Under a floor robot's nose plate, this part carries a side brush and its gearmotor. Heights are measured down from the plate's underside, on the brush's axis.
- Plate: 3 mm steel with a 39 mm hole for the motor and three 4.5 mm holes on a 58 mm circle, reached from above. Its edge at the robot's side passes only 24 mm from the axis, at a slant of 5 degrees, mirrored for the brush on the other side.
- Motor: 37 mm across, rising through the plate. Its face must lie at 18 mm, which sets the brush's height. On that face are a 12 mm centring boss, 3 mm high, and two M3 threads 28 mm apart.
- Brush hub: 34 mm across, from 27 to 37 mm.
- Ramps come as near as 39 mm at the front.
- Floor sensors look down from 43 mm beside the axis.
- Torque: 1 N m peak. Water, grit and hair.
- 4,000 a year.

The motor's face has to hang 18 mm under the plate, with its lower end shielded from spray. A bowl that the plate closes does both; at 4,000 a year it is injection moulded in ABS with 3 mm walls.

The bowl is 41 mm in radius at the rim, inside the sensors' 43 mm, and 34 mm deep, 5 mm clear of a ramp. Its wall tapers to leave the mould.

A fully round bowl would reach 17 mm past the plate's edge at the robot's side, and its open top would take in water and grit there. That side is therefore a flat wall, 3 mm thick, with its outer face 24 mm from the axis at the rim. From 16 mm to each side of the middle it slants back by 20 degrees, which joins it to the two bosses beside it and keeps the opening under the plate's rounded front corner. The plate covers the opening by at least 1.5 mm, on either side of the robot, since the pod's two halves are alike. Where the flat wall runs into the well's, the narrow corners between them are filled, so that the mould has no knife edges.

In the middle the floor steps up to a seat at 18 mm, which makes a well of 20 mm radius underneath. Most of the brush's hub sits in that well, out of a ramp's way and with 3 mm round it.

The seat has a 12.4 mm hole for the centring boss and two 3.4 mm holes for the M3 screws. Three bosses on the 58 mm circle take tapping screws from above. They run down to the floor, so they also brace the bowl against the brush's torque.

The part in FreeCAD (millimetres):

```python
"""Brush pod. z = 0 is the plate's underside, and z points up, so depths are negative."""

import math
import FreeCAD as App
import Part
from FreeCAD import Vector

Z = Vector(0, 0, 1)
WALL = 3  # of the bowl
CORNER = 1.5


def turned(profile):
    """A body of revolution from its (radius, height) outline; a third number rounds that corner."""
    points = [Vector(c[0], 0, c[1]) for c in profile]
    ends, arcs = [], []
    for i, corner in enumerate(profile):
        p = points[i]
        if len(corner) < 3:
            ends.append((p, p))
            arcs.append(None)
            continue
        radius = corner[2]
        u = (points[i - 1] - p).normalize()
        v = (points[(i + 1) % len(points)] - p).normalize()
        half = u.getAngle(v) / 2
        reach = radius / math.tan(half)
        middle = p + (u + v).normalize() * (radius / math.sin(half) - radius)
        start, end = p + u * reach, p + v * reach
        ends.append((start, end))
        arcs.append(Part.Arc(start, middle, end).toShape())
    edges = []
    for i, arc in enumerate(arcs):
        if arc:
            edges.append(arc)
        edges.append(Part.LineSegment(ends[i][1], ends[(i + 1) % len(ends)][0]).toShape())
    return Part.Face(Part.Wire(edges)).revolve(Vector(0, 0, 0), Z, 360)


def plan_wire(corners, inset, z):
    """A convex clockwise polygon at height z, with its sides moved inwards."""
    points = [Vector(x, y, z) for x, y in corners]
    moved = []
    for i, p in enumerate(points):
        m = (p - points[i - 1]).normalize().cross(Z)
        n = (points[(i + 1) % len(points)] - p).normalize().cross(Z)
        moved.append(p + (m + n) * (inset / (1 + m.dot(n))))
    return Part.makePolygon(moved + [moved[0]])


def holes(places, diameter, depth):
    return [Part.makeCylinder(diameter / 2, depth, p, -Z) for p in places]


def polar(radius, angles):
    return [Vector(radius * math.cos(math.radians(a)), radius * math.sin(math.radians(a)), 0) for a in angles]


M3_FREE = 3.4
PILOT = 3.4
BOSS = 8
POD_R, POD_DEPTH, POD_BOSSES, POD_MOTOR_HOLES = 41, 34, polar(29, (30, 150, 270)), polar(14, (0, 180))
POD_SEAT, POD_WELL_R = 18, 20  # the motor's face under the nose plate; the brush's hub lies in a well, clear of a ramp
POD_PLAN = [(16, 24), (49, 12), (49, -49), (-49, -49), (-49, 12), (-16, 24)]  # trims the bowl at the robot's side (+y), so that the plate covers it; clear of it elsewhere


def boss_pins(places, length):
    """Screw bosses that start at the plate and run into the bowl's floor."""
    return [Part.makeCone(BOSS / 2, BOSS / 2 + length * 0.012, length, p, -Z) for p in places]


def pilot_holes(places, depth):
    narrow = PILOT / 2 - depth * math.tan(math.radians(0.55))
    return [Part.makeCone(PILOT / 2, narrow, depth, p, -Z) for p in places]


def pod_room(inset):
    """The bowl, with the well in its floor and a flat wall at the robot's side."""
    seat_z, floor = inset - POD_SEAT - WALL, inset - POD_DEPTH
    bowl = turned([
        (0, seat_z),
        (POD_WELL_R + inset, seat_z, CORNER + inset),
        (POD_WELL_R + inset + 0.3, floor, CORNER + WALL - inset),
        (POD_R - 1.5 - inset, floor, 9 - inset),
        (POD_R - inset, 0),
        (0, 0),
    ])
    height = POD_DEPTH + 1
    taper = height * math.tan(math.radians(1))
    trim = Part.makeLoft([plan_wire(POD_PLAN, inset, 0), plan_wire(POD_PLAN, inset + taper, -height)], True, True)
    return bowl.common(trim)


filling = Part.makeBox(26, 10, POD_DEPTH - POD_SEAT - 1, Vector(-13, 15, -POD_DEPTH))  # of the narrow corners between the well and the flat wall
pod = pod_room(0).cut(pod_room(WALL).cut(boss_pins(POD_BOSSES, POD_DEPTH) + [filling]))
pod = pod.cut(
    pilot_holes(POD_BOSSES, POD_DEPTH - 4)
    + holes([Vector(0, 0, -POD_SEAT)], 12.4, WALL)
    + holes([p - Z * POD_SEAT for p in POD_MOTOR_HOLES], M3_FREE, WALL)
).removeSplitter()

# The pod itself, without offcuts
result = max(pod.Solids, key=lambda s: s.Volume)
Part.show(result)
```
